The back of a waiter robot's upper body holds the touch screen on which standing staff choose a table. Neither screen nor stop button may stick out past the body. Sizes in mm: x to the rear from the base's middle, z up from the floor.

- Chest shell: seam at x = 100, where the half width is 154 at z = 710, 155 at 800, 139 at 935 and 111 at 1010.
- Waist: a flat cut through x = 64, z = 699, falling by 21 degrees to the rear. Neck: z = 1066.
- Shoulder beam: 25 square, at x = 126, z = 984, out through both sides, with a plate 52 wide and 54 high on each end. Under it an arm's cable passes out on each side, at z = 948. The shell must go on from behind with the beam in place. Arm covers later hide x = 91 to 161, up to z = 1035.
- Screen: panel 114 x 184 x 5, upright, with a body of 96 x 160 behind it, centred at z = 868.
- 22 mm buttons in the middle at z = 1012 and 736.
- Frame: M4 threads 12 mm inside the shell, behind spacers and square to it. Their screws pass the shell 92 to each side at z = 803, and 40 at z = 1001, reached from outside.
- 300 a year.

A screen that may not stand out needs a recess, and vacuum forming gives one in the same stroke as the shell. The ABS is 3 mm thick.

The recess has a floor of 122 x 192 mm. With its edges rounded, 2 mm stay flat all round the panel. Sides at 45 degrees let it leave the tool. The floor is tilted 11 degrees upward, toward a standing reader, and lies deep enough that the glass stays inside the body's outline.

A window of 104 x 170 mm passes the screen's body and leaves 5 mm all round for the panel to be bonded to.

At each shoulder a notch 76 mm high runs in from the seam to x = 154. It is open to the front, so the shell slides on past the beam, and it ends under the arm cover.

Buttons get holes of 22.5 mm. The four frame screws get 6 mm, so that the shell can be set to its seams.

The part in build123d (millimetres):

```python
"""Torso rear."""

import math
from functools import cache
from build123d import *

SIDES = (-1, 1)  # left, right
HEAVY = 6.35
WALL = 3
GAP = 0.5  # each shell stands back so far from a shut line
DRAFT = 1.5
LEAN = math.tan(math.radians(DRAFT))
CLEAR = {3: 3.4, 4: 4.5, 5: 5.5, 6: 6.6, 8: 9}
BASE_X, BASE_Y, BASE_FOOT, BASE_TOP = 255, 213, 10, 186
NOSE_R, TAIL_R, SHOULDER_R, BASE_LEAN = 105, 70, 44, math.tan(math.radians(3))
HEM_Z = 230
NOTCH_Y = 72
PAD_Z = 26
PAD_STUB = 8
CONTACT_Y = 50  # the tail's notches, for the charging contacts
LEAD_Z, TAIL_LEAD_Y, FLANK_LEAD_X = 42, -90, 80  # where the leads of the bumper's safety edges pass the base covers
NOSE_HOLE_D, NOSE_HOLE = 5, (-177, 170)
FLANK_BLOCK_X = (-87, 150)
TAIL_BLOCK = 15.875
TAIL_BLOCK_Y = 110
SKIRT_SEAM, TORSO_SEAM = 64, 100  # the torso too is parted into a front and a rear shell
SKIRT = (SKIRT_SEAM, (
    (130, -212, 247, 206, 2.55, 3.3), (190, -209, 243, 204, 2.55, 3.3), (250, -209, 244, 205, 2.55, 3.3),
    (310, -208, 251, 209, 2.55, 3.3), (370, -202, 255, 211, 2.55, 3.3), (430, -191, 252, 210, 2.55, 3.3),
    (490, -174, 246, 204, 2.55, 3.3), (550, -153, 238, 192, 2.55, 3.3), (610, -129, 228, 174, 2.55, 3.3),
    (670, -103, 215, 150, 2.55, 3.3), (730, -74, 199, 122, 2.55, 3.3), (790, -42, 181, 90, 2.55, 3.3)))
TORSO = (TORSO_SEAM, (
    (620, -122, 221, 145, 2.15, 3), (665, -106, 245, 151, 2.15, 3), (710, -89, 261, 154, 2.15, 3),
    (755, -71, 270, 155, 2.15, 3), (800, -53, 273, 155, 2.2, 2.95), (845, -36, 271, 153, 2.25, 2.9),
    (890, -20, 263, 148, 2.3, 2.85), (935, -5, 251, 139, 2.3, 2.75), (975, 8, 236, 126, 2.3, 2.6),
    (1010, 20, 219, 111, 2.3, 2.4), (1040, 31, 200, 93, 2.25, 2.2), (1066, 42, 181, 72, 2.2, 2),
    (1082, 49, 168, 57, 2.15, 1.9)))
WAIST_Z, WAIST_ANGLE, NECK_Z = 699, 21, 1066
SONAR_Z = 346
SONAR_D = 18
SONAR_PITCH = 23
SONAR_AIMS = {"front": [(-206, 0), (-163, -137), (-163, 137)], "flank": [(16, -210), (16, 210)],
              "rear": [(194, -175), (194, 175), (255, 0)]}
MIC_Z = 1010
MIC_D = 8
EYE_Z = 864
EYE_D = 18
SCREEN_X, SCREEN_Z, SCREEN_TILT, SCREEN_WELL, SCREEN_WINDOW = 243, 868, 11, (122, 192), (104, 170)  # sunk under the back's surface
SWITCH_D, STOP_Z, START_Z, SWITCH_Y, SWITCH_Z = 22.5, 1012, 736, 30, 574  # 22 mm panel switches to IEC 60947-5-1, where the body stands out past them
CHARGE_Z = 222
HATCH_Z = 458
HATCH_SCREWS = (112, 65)
BEAM_NOTCH = (154, 940, 1016)  # its rear end, bottom and top
BOND = 0.05
SHELL_HOLE = 6
CHASSIS_Z = 16
FLOOR = CHASSIS_Z + HEAVY
SKIRT_RING_Z, CHEST_RING_Z, TOP_PLATE_Z = 605, 825, 967
STAY_Z = 415
STAY_X = 100
FLANK_TAB_X = (-15, 112)
LOW_TAB_Z = 285
HEAD_R = 166
EAR_PINS = 44
EAR_PIN_D = 9


def at(origin, z_dir=(0, 0, 1), x_dir=None):
    return Plane(origin, x_dir=x_dir, z_dir=z_dir).location


def outline(corners):
    """A face through corners (u, v) or (u, v, radius)."""
    points, ends, edges = [Vector(c[0], c[1]) for c in corners], [], []
    for k, (p, c) in enumerate(zip(points, corners)):
        a, b = (points[k - 1] - p).normalized(), (points[(k + 1) % len(points)] - p).normalized()
        r, half = (c[2] if len(c) > 2 else 0), math.radians(a.get_angle(b)) / 2
        ends.append((p + a * (r / math.tan(half)), p + (a + b).normalized() * (r / math.sin(half) - r), p + b * (r / math.tan(half))) if r else (p, None, p))
    for (a, mid, b), (c, _, _) in zip(ends, ends[1:] + ends[:1]):
        edges += ([] if mid is None else [Edge.make_three_point_arc(a, mid, b)]) + ([Edge.make_line(b, c)] if (c - b).length > 1e-6 else [])
    face = Face(Wire(edges))
    return face if face.normal_at().Z > 0 else -face


def prism(face, plane, start, end):
    """A flat face laid on a plane, and drawn out from start to end along its normal."""
    return Solid.extrude(plane.offset(start).location * face, plane.z_dir * (end - start))


def brick(low, high):
    return Solid.make_box(*(Vector(high) - Vector(low)), Plane(low))


def rod(d, start, way, length, taper=0):
    """A cylinder, or a cone that narrows by that angle a side."""
    plane = Plane(start, z_dir=way)
    return Solid.make_cone(d / 2, d / 2 - length * math.tan(math.radians(taper)), length, plane) if taper else Solid.make_cylinder(d / 2, length, plane)


def window(x, y, length, width, radius):
    return outline([(x + a * length / 2, y + b * width / 2, radius) for a, b in ((-1, -1), (1, -1), (1, 1), (-1, 1))])


def girth(seam, row, turn):
    """A point on a level section. Both halves lean in from the seam by the draft."""
    z, front, rear, half, full_front, full_rear = row
    c, s = math.cos(turn), math.sin(turn)
    n, deep = (full_front, seam - front) if c < 0 else (full_rear, rear - seam)
    k = (abs(c) ** n + abs(s) ** n) ** (-1 / n)
    return Vector(seam + deep * k * c, k * s * (half - LEAN * deep * k * abs(c)), z)


def half_section(form, i, way, inset, count=24):
    """The front (-1) or rear (1) half of a row's section, that far under the skin."""
    (seam, rows), points = form, []
    for j in range(count + 1):
        turn = math.pi / 2 - way * math.pi * j / count
        up = girth(seam, rows[min(i + 1, len(rows) - 1)], turn) - girth(seam, rows[max(i - 1, 0)], turn)
        out = (girth(seam, rows[i], turn + 0.01) - girth(seam, rows[i], turn - 0.01)).cross(up).normalized()
        points.append(girth(seam, rows[i], turn) - Vector(out.X * (0 < j < count), out.Y, 0) * (inset / (out.X ** 2 + out.Y ** 2)))
    return Edge.make_spline(points, parameters=list(range(count + 1)))


@cache
def lofted(form, inset=0):
    return Solid.make_loft([Wire([half_section(form, i, way, inset) for way in SIDES]) for i in range(len(form[1]))])


@cache
def base_body(inset=0):
    """Carried on down to the floor and a little below."""
    low, top, lean = -20, BASE_TOP - inset, lambda half, z: half - inset - BASE_LEAN * (z - BASE_FOOT)
    with BuildPart() as body:
        with BuildSketch(Plane.XZ):
            add(outline([(-lean(BASE_X, low), low), (lean(BASE_X, low), low), (lean(BASE_X, top), top, TAIL_R - inset), (-lean(BASE_X, top), top, NOSE_R - inset)]))
        extrude(amount=BASE_Y + 5, both=True)
        with BuildSketch(Plane.YZ):
            add(outline([(-lean(BASE_Y, low), low), (lean(BASE_Y, low), low), (lean(BASE_Y, HEM_Z), HEM_Z), (-lean(BASE_Y, HEM_Z), HEM_Z)]))
        extrude(amount=BASE_X + 5, both=True, mode=Mode.INTERSECT)
        fillet([e for e in body.edges() if abs(e.center().Y) > BASE_Y / 2 and e.center().Z > 0], SHOULDER_R - inset)
    return body.part.solid()


@cache
def screen_well(inset=0):
    """The dished recess in the back that takes the screen."""
    slope = 45
    grow = inset * math.tan(math.radians(90 - slope) / 2)
    with BuildPart() as well:
        with BuildSketch(Plane(screen_place()).offset(-inset)):
            RectangleRounded(SCREEN_WELL[0] + 2 * grow, SCREEN_WELL[1] + 2 * grow, 15 + grow)
        extrude(amount=40, taper=-slope)
        fillet(well.faces().sort_by(Axis.X)[0].edges(), 5 + inset)
    return well.part.solid()


@cache
def back_body(inset=0):
    body = lofted(TORSO, inset).cut(screen_well(inset))
    skin = max(body.faces(), key=lambda f: f.area * (f.center().X > TORSO_SEAM))
    return body.fillet(9 - inset, skin.inner_wires()[0].edges())


def screen_place():
    tilt = math.radians(SCREEN_TILT)
    return at((SCREEN_X, 0, SCREEN_Z), (math.cos(tilt), 0, math.sin(tilt)), (0, 1, 0))


def waist_plane():
    slant = math.radians(WAIST_ANGLE)
    return Plane((SKIRT_SEAM, 0, WAIST_Z), x_dir=(math.cos(slant), 0, -math.sin(slant)), z_dir=(math.sin(slant), 0, math.cos(slant)))


@cache
def seat(form, inset, origin, way):
    """The tangent plane where a line from inside meets the skin; its z points outward, its x is level."""
    point, normal = max(lofted(form, inset).find_intersection_points(Axis(origin, way)), key=lambda hit: (hit[0] - Vector(origin)).dot(Vector(way)))
    normal *= math.copysign(1, normal.dot(Vector(way)))
    return Plane(point, x_dir=Vector(0, 0, 1).cross(normal), z_dir=normal)


def pair_of_seats(form, way, y, z):
    return [seat(form, WALL, (form[0], s * y, z), (way, 0, 0)) for s in SIDES]


@cache
def fixings():
    """Where each shell is fixed to the frame."""
    return {"skirt front low": pair_of_seats(SKIRT, -1, 105, LOW_TAB_Z), "skirt front high": pair_of_seats(SKIRT, -1, 100, SKIRT_RING_Z - 23),
            **{f"flank {end}": [seat(SKIRT, WALL, (x, 0, LOW_TAB_Z), (0, s, 0)) for s in SIDES] for end, x in zip(("fore", "aft"), FLANK_TAB_X)},
            "flank high": [seat(SKIRT, WALL, (STAY_X, 0, STAY_Z + 25), (0, s, 0)) for s in SIDES],
            "torso front low": pair_of_seats(TORSO, -1, 75, CHEST_RING_Z - 22), "torso front high": pair_of_seats(TORSO, -1, 50, TOP_PLATE_Z - 22),
            "skirt rear low": pair_of_seats(SKIRT, 1, 90, LOW_TAB_Z), "skirt rear high": pair_of_seats(SKIRT, 1, 85, SKIRT_RING_Z - 23),
            "torso rear low": pair_of_seats(TORSO, 1, 92, CHEST_RING_Z - 22), "torso rear high": pair_of_seats(TORSO, 1, 40, TOP_PLATE_Z + 34)}


def seats_of(*words):
    return [s for name, pair in fixings().items() if name.startswith(words) for s in pair]


def sonar_seats(group):
    return [seat(SKIRT, 0, (30, 0, SONAR_Z), (x - 30, y, 0)) for x, y in SONAR_AIMS[group]]


def sonar_eyes(seats):
    return [Plane(s.origin + s.x_dir * (k * SONAR_PITCH / 2), z_dir=s.z_dir) for s in seats for k in SIDES]


def chest_seat(z):
    return seat(TORSO, 0, (TORSO_SEAM, 0, z), (-1, 0, 0))


def eye_seat():
    """The tray sensor looks level, at the tray's rear wall."""
    return Plane(chest_seat(EYE_Z).origin, z_dir=(-1, 0, 0))


def switch_seats():
    """Stop button, start button, brake release, main switch and charging socket."""
    return [*[seat(TORSO, 0, (TORSO_SEAM, 0, z), (1, 0, 0)) for z in (STOP_Z, START_Z)],
            *[seat(SKIRT, 0, (SKIRT_SEAM, y, z), (1, 0, 0)) for y, z in ((-SWITCH_Y, SWITCH_Z), (SWITCH_Y, SWITCH_Z), (0, CHARGE_Z))]]


def hatch_seats():
    return [on for k in SIDES for on in pair_of_seats(SKIRT, 1, HATCH_SCREWS[0], HATCH_Z + k * HATCH_SCREWS[1])]


def nose_seats():
    hits = [base_body().find_intersection_points(Axis((NOSE_HOLE[0], s * NOSE_HOLE[1], 0), (0, 0, 1))) for s in SIDES]
    return [Plane(point, z_dir=normal) for point, normal in (max(both, key=lambda hit: hit[0].Z) for both in hits)]


def end_wall(way, y, z):
    """A place on the base cover's front (-1) or rear (1) face."""
    return Plane((way * (BASE_X - BASE_LEAN * (z - BASE_FOOT)), y, z), x_dir=(0, 1, 0), z_dir=(way, 0, BASE_LEAN))


def side_wall(s, x, z):
    """A place on the base cover's left (-1) or right (1) face."""
    return Plane((x, s * (BASE_Y - BASE_LEAN * (z - BASE_FOOT)), z), x_dir=(1, 0, 0), z_dir=(0, s, BASE_LEAN))


def cover_screw_z():
    return FLOOR + TAIL_BLOCK / 2 + (WALL + BOND) * BASE_LEAN


def tail_seats():
    """Where the tail's two screws enter, in line with its blocks."""
    return [end_wall(1, s * TAIL_BLOCK_Y, cover_screw_z()) for s in SIDES]


def flank_seats(sides=SIDES):
    """The same for the flanks: their screws are reached from the side, with the robot standing."""
    return [side_wall(s, x, cover_screw_z()) for s in sides for x in FLANK_BLOCK_X]


def shell_holes(name):
    """The holes that are drilled in a shell, as (diameter, plane on its surface)."""
    groups = {
        "nose": lambda: [(PAD_STUB, [*[end_wall(-1, s * NOTCH_Y, PAD_Z) for s in SIDES], end_wall(-1, 0, LEAD_Z)]), (NOSE_HOLE_D, nose_seats())],
        "tail": lambda: [(PAD_STUB, [*[end_wall(1, s * CONTACT_Y, PAD_Z) for s in SIDES], end_wall(1, TAIL_LEAD_Y, LEAD_Z)]), (CLEAR[4], tail_seats())],
        "flank": lambda: [(SONAR_D, sonar_eyes(sonar_seats("flank")[1:])), (CLEAR[4], flank_seats([1])), (PAD_STUB, [side_wall(1, FLANK_LEAD_X, LEAD_Z)])],
        "skirt front": lambda: [(SONAR_D, sonar_eyes(sonar_seats("front")))],
        "skirt rear": lambda: [(SONAR_D, sonar_eyes(sonar_seats("rear"))), (SHELL_HOLE, seats_of("skirt rear")), (CLEAR[4], hatch_seats()), (SWITCH_D, switch_seats()[2:])],
        "hatch": lambda: [(CLEAR[5], [on.offset(1.5 * WALL) for on in hatch_seats()])],
        "torso front": lambda: [(MIC_D, [chest_seat(MIC_Z)]), (EYE_D, [eye_seat()])],
        "torso rear": lambda: [(SHELL_HOLE, seats_of("torso rear")), (SWITCH_D, switch_seats()[:2])],
        "head": lambda: [(EAR_PIN_D + 0.5, [Plane((EAR_PINS / 2, s * (HEAD_R - 4), k * EAR_PINS / 2), z_dir=(0, s, 0)) for s in SIDES for k in SIDES])]}
    return [(d, plane) for d, planes in groups[name]() for plane in planes]


def drilled(name):
    return [rod(d, plane.origin - plane.z_dir * 8, plane.z_dir, 16) for d, plane in shell_holes(name)]


def shell(outer, inner, low, high):
    """The wall between two bodies, within a box."""
    return (outer & brick(low, high)).cut(inner)


def beam_notch_edge():
    x, low, high = BEAM_NOTCH
    return outline([(TORSO_SEAM - 20, low), (x, low, 8), (x, high, 8), (TORSO_SEAM - 20, high)])


def screen_edge():
    return window(0, SCREEN_Z, *SCREEN_WINDOW, 5)


with BuildPart() as torso:
    add(shell(back_body(), back_body(WALL), (TORSO_SEAM + GAP, -300, 625), (300, 300, NECK_Z)))
    split(bisect_by=waist_plane())
    add(prism(beam_notch_edge(), Plane.XZ, -300, 300), mode=Mode.SUBTRACT)
    add(prism(screen_edge(), Plane.YZ, SCREEN_X - 40, 300), mode=Mode.SUBTRACT)
    add(drilled("torso rear"), mode=Mode.SUBTRACT)

result = torso.part
```
